A slotting machine's coolant drains from a pan on the left to a tank on the right through a flexible hose of 32 mm bore. Each end of the hose needs a spigot on a wall of 2 mm steel sheet, and this is that spigot. The hose is held by a worm-drive clip and pulled off whenever the tank is cleaned. Flow is by gravity, at most 25 l/min with fine chips in it, and the head is under 0.2 m of water. The joint to the sheet must be tight. With two on each machine, the yearly need is 200.

Hardly any pressure acts here, so a plain tube end under a clip is enough, and a barb would only make the hose harder to pull off. The stub is sawn from S235 tube, 32 mm outside to suit the hose and 28 mm inside. Its 2 mm wall matches the sheet, so both heat alike when it is welded on.

At 25 l/min the bore of 616 mm² gives 0.68 m/s, which needs little head. A length of 45 mm leaves room for the weld, the hose and its clip. Both ends are square and alike, so it can't be fitted the wrong way round.

The part in build123d (millimetres):

```python
"""Hose stub."""

from build123d import *

HOSE_STUB = (28, 32, 45)


def outline(*points, r=0):
    with BuildSketch() as sketch:
        with BuildLine():
            Polyline(*points, close=True)
        make_face()
        if r:
            fillet(sketch.vertices(), r)
    return sketch.sketch


def turned(*profile, mode=Mode.ADD):
    """Revolves a profile of (diameter, z) about z."""
    revolve(outline(*[(d / 2, z) for d, z in profile]).moved(Plane.XZ.location), Axis.Z, mode=mode)


def make_ring(bore, outside, width):
    with BuildPart() as part:
        turned((bore, 0), (outside, 0), (outside, width), (bore, width))
    return part.part


result = make_ring(*HOSE_STUB)
```
